Design the left body of a 7x50 binocular. It holds two prisms, a barrel and an eyepiece guide. Measure outboard and down from the hinge axis, and z toward the eyes from the front cover's face.

- Barrel: M39x1, 39.38 pilot, 65 out, 22.5 down, seated at z 2.
- Guide tube: M28x1, 28.18 pilot, 32.5 out, 21.5 down, seated at z 58.
- Prisms: front 43 x 20 x 20.5 high, rear 47 x 28 x 24, crossing 49.25 out, 5.75 down; long faces at z 29.5 and 31.5. Each needs 69 arcmin of aim either way, behind a 25 mm eyepiece.
- Hinge pins: 13.98 pilots, shoulders at z 10.6 and 51.4, nuts at 14.2 and 47.8.
- The right body swings 42 degrees one way and 22 the other; users force the ends with 6 N m.

Covers and prism clamps screw on where you choose. Rubber covers the outside. 50,000 a year.

The prisms must stay put while the hinge stops take about 520 N, so this is an A380 pressure die casting. A shelf across the middle separates two rooms, drafted 2 degrees, whose cores pull out fore and aft. A pocket from below cores out the thick place between the lower lobes.

Draft cannot square a prism, so both seats are milled, 0.7 deep with 0.06 play. They leave 2 mm of shelf between the glasses. Each seat lies 0.25 off the light path, along its prism, which moves the image 0.5. An M2.5 screw tips the other prism, square to the first, to bring it back: 0.5 / 25 rad is the 69 arcmin asked for, in both directions. Above its seat the rear prism's rib is cut back 0.3. Tipping 0.38 degrees over 22 mm needs 0.15.

The hinge eyes are 3.6 thick, reamed in line to 14, with faces machined for the pin shoulders and nuts. Claws beside them, out to 12.3 from the axis, stop the swing.

CAD program (CadQuery, mm):

```python
"""Left housing. The right housing has the outer hinge eyes; the left has the inner ones, which hold the pins. Each pair is reamed in line."""

import cadquery as cq
from cadquery import Vector
from math import acos, asin, cos, degrees, radians, sin, tan


def polar(r, angle):
    return Vector(r * cos(radians(angle)), r * sin(radians(angle)))


def turned(v, angle):
    """The vector turned about Z."""
    c, s = cos(radians(angle)), sin(radians(angle))
    return Vector(v.x * c - v.y * s, v.x * s + v.y * c)


OBJ, EYE = Vector(65, -22.5), Vector(32.5, -21.5)
MID = (OBJ + EYE) / 2 + turned(OBJ - EYE, 90) / 2
ALONG = (MID - EYE).normalized()  # along the front prism
INWARD = turned(ALONG, 90)  # along the rear prism, toward the hinge
SHIFT = (MID - EYE).Length
FRONT, PARTING, REAR = 2, 15.5, 58
BODY_ROWS = [(FRONT, 21.1, 16.4, 16.4), (PARTING, 21.3, 16.6, 16.6), (REAR, 17, 16, 16)]
BODY_SIDES = (None, None, -45)  # top, hinge side and underside
SHELF, SEAT_DEPTH, LEDGE = (29.5, 31.5), 0.7, 0.5
FRONT_ROOM, FRONT_ROOM_SIDES = [(OBJ, 18.2), (MID + INWARD, 13.8), (EYE, 14.2)], (-1, None, -1.5)
REAR_ROOM, REAR_ROOM_SIDES = [(OBJ, 15.3), (MID + ALONG / 2, 13.9), (EYE, 13.2)], (None, -1, -2.6)
CORE_DRAFT, WAIST_X, WAIST_Z, WAIST_ROWS = 2, 46.5, 33, [(-42, 15, 32), (-31.5, 3, 28)]
BARREL_THREAD = 39
TUBE_THREAD = 28
SOCKET = 10.5
BARREL_PILOT = 39.4
TUBE_PILOT = 28.2
PILOT_L = 2
RIB = 10.3  # along the hinge side
FRONT_SCREW = EYE + ALONG * RIB + INWARD * 14
REAR_SCREWS = [EYE + polar(19.3, a) for a in (86.5, -35)]  # for the rear cover, whose strap lug is next to the second
SCREW_D = 2
SCREW_DEPTH = 7
PRISM_W = 20
ENTRY_W = 28
PRISM_H = (20.5, 24)
PRISM_PLAY = 0.06
BIAS, PRISM_TILTS = (ALONG * 0.25, INWARD * -0.25), (0.31, 0.19)
WINDOWS = [[(MID, PRISM_W / 2), (EYE, PRISM_W / 2)], [(OBJ, ENTRY_W / 2), (MID, PRISM_W / 2)]]
PRISM_ENDS = [[(c + bias, r) for c, r in ends] for ends, bias in zip(WINDOWS, BIAS)]
APEXES, HALF_WIDTHS = [(a + b) / 2 for (a, _), (b, _) in PRISM_ENDS], (PRISM_W / 2, (ENTRY_W + PRISM_W) / 4)
FLANK, HEEL = [turned(ALONG, way * degrees(asin((ENTRY_W - PRISM_W) / 2 / SHIFT))) for way in (1, -1)]  # square to the rear prism's sides
TIP_ROOM = 0.3  # above its seat, the rib behind the rear prism is cut back so that the prism can tip
TIP_ENDS = [(c - HEEL * TIP_ROOM, r) for c, r in PRISM_ENDS[1]]
LENGTHWISE, OUTWARD = (ALONG, INWARD), (-1, 1)  # toward MID, and along Z from the shelf
ADJUSTER_D = 2.5
ADJUSTER_RISE = (11.5, 9.5)
ADJUSTERS = [(p + way * (half - rise * tan(radians(tilt))) + Vector(0, 0, z + out * rise), way) for p, way, half, rise, tilt, z, out
             in zip((EYE + ALONG * RIB, APEXES[1]), (INWARD, FLANK), HALF_WIDTHS, ADJUSTER_RISE, PRISM_TILTS, SHELF, OUTWARD)]
CLAMP_L, CLAMP_W, CLAMP_T, CLAMP_PRELOAD = 48, 5, 0.8, 0.6  # bowed so far, a clamp presses with about 25 N
CLAMP_LEVELS = [z + out * (h - CLAMP_PRELOAD) for z, out, h in zip(SHELF, OUTWARD, PRISM_H)]
CLAMP_SCREWS = (MID + ALONG * 12.5, MID + INWARD * 11.8)
RECESS_D, RECESS_W = 12, 1.5  # takes the clamp's free end
RECESSES = [screw - way * (CLAMP_L + (CLAMP_W - RECESS_D) / 2 + 0.3) for screw, way in zip(CLAMP_SCREWS, LENGTHWISE)]
CENTRE, ARM_OUT, ARM_IN = 31, 7, 14.5
EYE_R, LAP_R, CLAW_R = 10.6, 10.9, 12.3
LAP, NUT_SEAT = 10.1, 14.2  # machined faces of the eyes
WASHER_T = 0.5
OPEN, SHUT = 42, 22  # swing until the upper or the lower claws meet
ARM_TOP, ARM_WAIST, ARM_FOOT = (42, 6.5), (10, -10.5), (18.5, -14)
ARM_DRAFT, SLIDE_DRAFT, SPOT_D = 1.5, 1, 20
PILOT_D = 14


def rear(z):
    return 2 * CENTRE - z


def lobed(z, lobes, sides):
    """(centre, radius) lobes joined by tangent arcs: bulging, hollow (negative) or straight (None)."""
    joins = []
    for (a, ra), (b, rb), r in zip(lobes, lobes[1:] + lobes[:1], sides):
        span = (b - a).Length
        cosine = ((r - rb) ** 2 - (r - ra) ** 2 - span**2) / (2 * (r - ra) * span) if r else (ra - rb) / span
        out_a = turned((b - a).normalized(), -degrees(acos(cosine)))
        out_b = (b - a + out_a * (r - ra)) / (r - rb) if r else out_a
        joins.append((a + out_a * ra, b + out_b * rb, turned(out_a, 90), turned(out_b, 90), r))
    edges = []
    for (start, end, leaving, arriving, r), following in zip(joins, joins[1:] + joins[:1]):
        edges.append(cq.Edge.makeTangentArc(start, leaving, end) if r else cq.Edge.makeLine(start, end))
        edges.append(cq.Edge.makeTangentArc(end, arriving, following[0]))
    return cq.Wire.assembleEdges(edges).moved(cq.Location(Vector(0, 0, z)))


def outline(z, *radii):
    """Cross-section of a housing at level z."""
    return lobed(z, list(zip((OBJ, MID, EYE), radii)), BODY_SIDES)


def prism_plan(z, ends, grow=0, sides=(None, None)):
    return cq.Workplane("XY").add(lobed(z, [(c, r + grow) for c, r in ends], sides)).toPending()


def prism_room(end):
    """The drafted room in front of the prism shelf (0) or behind it (1), with a boss and a rib for the ends of its clamp."""
    mouth, floor = (FRONT, REAR)[end], SHELF[end] + OUTWARD[end] * SEAT_DEPTH
    lobes, sides = (REAR_ROOM, REAR_ROOM_SIDES) if end else (FRONT_ROOM, FRONT_ROOM_SIDES)
    draft, screw, ledge, way = abs(floor - mouth) * tan(radians(CORE_DRAFT)), CLAMP_SCREWS[end], CLAMP_LEVELS[end], LENGTHWISE[end]

    def cone(p, z, r1, r2, height):
        return cq.Solid.makeCone(r1, r2, height, p + Vector(0, 0, z), Vector(0, 0, floor - mouth))

    sections = [lobed(mouth, lobes, sides), lobed(floor, [(c, r - draft) for c, r in lobes], [s and s - draft for s in sides])]
    room = (
        cq.Workplane(obj=cq.Solid.makeLoft(sections, True))
        .faces("<Z" if end else ">Z").edges().fillet(0.8)
        .cut(cone(MID + way * 14, ledge, 4, 4.4, abs(floor - ledge) + 1))
        .union(cone(screw, mouth, CLAMP_W / 2 + 0.4, CLAMP_W / 2 + 0.2, abs(ledge - mouth)))
        .cut(cone(screw - way * (CLAMP_L + CLAMP_W / 2 + 1), mouth, 2.6, 3.1, abs(floor - mouth) + 1))
    )
    if not end:  # rib for the cover screw
        room = room.cut(cone(FRONT_SCREW, mouth, 2.1, 2.7, floor - mouth + 1))
    return room


def arm_gap(z, reach=40):
    """The drafted gap between the hinge arms, which passes level z on the hinge axis."""
    rise = reach * tan(radians(SLIDE_DRAFT))
    return (
        cq.Workplane("XZ")
        .polyline([(-reach, z - rise), (reach, z + rise), (reach, rear(z) - rise), (-reach, rear(z) + rise)])
        .close()
        .extrude(16, both=True)
    )


def waist_pocket():
    """Cores out the thick place between the lower lobes, under the armour."""
    sections = [
        cq.Sketch().rect(width, length).vertices().fillet(1.2).moved(cq.Location(Vector(0, 0, y)))
        for y, width, length in WAIST_ROWS
    ]
    return cq.Workplane(cq.Plane((WAIST_X, 0, WAIST_Z), (1, 0, 0), (0, 1, 0))).placeSketch(*sections).loft()


def housing_blank():
    """Shell, shelf and hinge arms of the right hand, before laps and bores."""
    upper, lower = 90 - OPEN / 2, SHUT / 2 - 90
    arm = (
        cq.Workplane("XY", origin=(0, 0, ARM_IN + 1))
        .polyline([ARM_FOOT, (30, -8), ARM_TOP, polar(CLAW_R, upper), polar(EYE_R, upper)])
        .threePointArc(polar(EYE_R, 180), polar(EYE_R, lower))
        .lineTo(*polar(CLAW_R, lower).toTuple()[:2])
        .threePointArc(ARM_WAIST, ARM_FOOT)
        .close()
        .val()
    )
    height = ARM_IN + 1 - ARM_OUT
    outer = arm.offset2D(-height * tan(radians(ARM_DRAFT)), "intersection")[0].moved(cq.Location(Vector(0, 0, -height)))
    return (
        cq.Workplane(obj=cq.Solid.makeLoft([arm, outer]))
        .faces("<Z").edges().chamfer(0.4)
        .mirror("XY", (0, 0, CENTRE), union=True)
        .cut(arm_gap(ARM_IN))
        .union(cq.Workplane(obj=cq.Solid.makeLoft([outline(*row) for row in BODY_ROWS], True)))
        .cut(prism_room(0))
        .cut(prism_room(1))
        .cut(waist_pocket())
        .cut(prism_plan(SHELF[0], WINDOWS[1], -LEDGE, (-2, -2)).extrude(3, both=True))  # windows in the shelf
        .cut(cq.Solid.makeCylinder(PRISM_W / 2 - LEDGE, REAR, EYE, Vector(0, 0, 1)))
    )


def small_holes(end):
    """Place and level of the cover screws and the clamp screw at the front end (0) or the rear (1)."""
    return [(p, (FRONT, REAR)[end]) for p in ([FRONT_SCREW], REAR_SCREWS)[end]] + [(CLAMP_SCREWS[end], CLAMP_LEVELS[end])]


housing = housing_blank()
for end, (face, socket, d, pilot) in enumerate([(FRONT, OBJ, BARREL_THREAD, BARREL_PILOT), (REAR, EYE, TUBE_THREAD, TUBE_PILOT)]):
    housing = housing.cut(prism_plan(SHELF[end], PRISM_ENDS[end], PRISM_PLAY / 2).extrude(face - SHELF[end]))
    holes = [(socket, face, d, SOCKET), (socket, face, pilot, PILOT_L), (RECESSES[end], CLAMP_LEVELS[end] + OUTWARD[end] * CLAMP_T, RECESS_D, RECESS_W)]
    for at, z, size, depth in holes + [(p, z, SCREW_D, SCREW_DEPTH) for p, z in small_holes(end)]:
        housing = housing.cut(cq.Solid.makeCylinder(size / 2, depth, at + Vector(0, 0, z), Vector(0, 0, -OUTWARD[end])))
housing = housing.cut(prism_plan(SHELF[1] + SEAT_DEPTH, TIP_ENDS, PRISM_PLAY / 2).extrude(REAR - SHELF[1]))
for tip, way in ADJUSTERS:
    housing = housing.cut(cq.Solid.makeCylinder(ADJUSTER_D / 2, 8, tip, way))

hinge = cq.Workplane("XY", origin=(0, 0, CENTRE))
housing = housing.cut(hinge.cylinder(REAR, PILOT_D / 2))
housing = housing.cut(hinge.cylinder(rear(NUT_SEAT) - NUT_SEAT, SPOT_D / 2))
for z in (LAP + WASHER_T, rear(LAP + WASHER_T)):
    housing = housing.cut(cq.Solid.makeCylinder(LAP_R, 5, Vector(0, 0, z), Vector(0, 0, z - CENTRE)))

result = housing.mirror("YZ")
```
